A signal lead leaves the top of a motor's rear cover. This cap closes the opening and seals the lead. The datum is the lead's axis and the flat pad it rises from.

- Lead: 5.5 mm across, straight up.
- Rubber grommet on the lead: 9.6 mm across at the foot, 9.0 mm at the top, 3 mm high. It seals only when squeezed sideways.
- Gasket: 1 mm rubber under the cap, to be pressed to 0.8 mm whatever the screw torque.
- Two M2 pan-head screws, 9.25 mm either side of the lead; heads 4 mm across and 1.6 mm high, not to stand out.
- The pad is 23.6 mm wide. It ends 6 mm ahead of the lead and 9 mm behind it, at the motor's rear face, which the cap may not pass.
- Opening in the pad, centred on the lead: 11.6 mm across the motor, 7.8 mm along it. A collar on the lead, 11.4 mm wide, lies in it, and the cap keeps it there when the lead is pulled.
- Height above the pad: up to 12 mm.
- IP65, warm surface.
- The tool should open in one straight line.
- 20,000 a year.

Glass-filled PBT keeps its shape on a warm motor, and the cap moulds in two plain halves because every pocket opens straight up or down.

Two feet, 0.8 mm high, stand on the pad round the screws. They stop the cap there, so the gasket is always pressed from 1 to 0.8 mm. A tapered pocket, 9 mm wide at its mouth, squeezes the grommet by 0.3 mm all round. Above it, a 6.5 mm hole gives the lead 0.5 mm a side. The lead's collar, 11.4 mm wide, cannot follow it into the 9 mm pocket.

The cap is 23 x 15 mm and ends at the motor's rear face. It rises 5.7 mm, or 6.5 mm over the pad. The screw heads sit in side recesses on 2.7 mm of plastic, below the top.

Four small pockets from below thin the thick spots, which would otherwise sink as they cool. The rear edge slopes down.

The model, in build123d:

```python
"""Encoder cap, on the lead's axis. z = 0 is its underside, 0.8 mm above the pad; y runs forward, away from the motor's rear face."""

from math import cos, radians, sin
from build123d import *

GASKET_SEATED = 0.8
ENCODER_FOOT_D = 4
POWER_CAP = (31, 29, 11.2)
ENCODER_CAP_YS = (6, -9)
ENCODER_CAP_W = 23
ENCODER_CAP_H = 5.7
ENCODER_SCREW_X = 9.25
ENCODER_SEAT = 2.7
ENCODER_LEAD_HOLE = 6.5
ENCODER_CAP_CORES = [(6.3, -5, 4.6, 2.6), (6.4, 3.9, 3.2, 3)]  # x, y, length, depth
BUSH_D, BUSH_H = 9, 3.7  # pocket for the lead's grommet: width at the mouth, depth
UP = (Align.CENTER, Align.CENTER, Align.MIN)


def polar(r, angle):
    return r * cos(radians(angle)), r * sin(radians(angle))


def circle_of(r, count, start=0):
    return [polar(r, start + 360 * k / count) for k in range(count)]


ENCODER_CAP_SCREWS = circle_of(ENCODER_SCREW_X, 2)


def level(z):
    return Plane.XY.offset(z)


def u_slot(centre, width, heading, length=20):
    """A slot that is round about its centre and open toward the heading."""
    with BuildSketch() as sketch:
        with Locations(Pos(*centre) * Rot(0, 0, heading)):
            Circle(width / 2)
            Rectangle(length, width, align=(Align.MIN, Align.CENTER))
    return sketch.sketch


def screw_recess(outline, seat):
    with BuildPart() as part:
        extrude(level(seat) * outline, POWER_CAP[2], taper=-1)
        fillet(part.edges().group_by(Axis.Z)[0], 0.55)
    return part.part


def cap_foot(d):
    with BuildPart() as part:
        Cone(d / 2 - 0.05, d / 2, GASKET_SEATED, align=(Align.CENTER, Align.CENTER, Align.MAX))
    return part.part


(nose, tail), h = ENCODER_CAP_YS, ENCODER_CAP_H
with BuildPart() as part:
    with BuildSketch():
        with Locations((0, (nose + tail) / 2)):
            Rectangle(ENCODER_CAP_W, nose - tail)
    extrude(amount=h, taper=1)
    with BuildSketch(Plane.YZ):
        Polygon((tail, 1.7), (-3, h), (tail, h), align=None)
        Polygon((nose, h - 1.2), (nose, h), (nose - 1.2, h), align=None)
    extrude(amount=ENCODER_CAP_W, both=True, mode=Mode.SUBTRACT)
    for x, y in ENCODER_CAP_SCREWS:
        add(screw_recess(u_slot((x, y), 5.6, 180 * (x < 0), 4), ENCODER_SEAT), mode=Mode.SUBTRACT)
    with Locations(*ENCODER_CAP_SCREWS):
        add(cap_foot(ENCODER_FOOT_D))
        Hole(2.3 / 2)
    Hole(ENCODER_LEAD_HOLE / 2)
    Cone(BUSH_D / 2, BUSH_D / 2 - 0.4, BUSH_H, align=UP, mode=Mode.SUBTRACT)
    # Cored from below, where it would sink
    for x, y, w, depth in ENCODER_CAP_CORES:
        with BuildPart(mode=Mode.SUBTRACT) as pockets:
            with BuildSketch():
                with Locations((x, y), (-x, y)):
                    SlotOverall(w, 1.8)
            extrude(amount=depth, taper=2)
            fillet(pockets.edges().group_by(Axis.Z)[-1], 0.6)

result = part.part
```
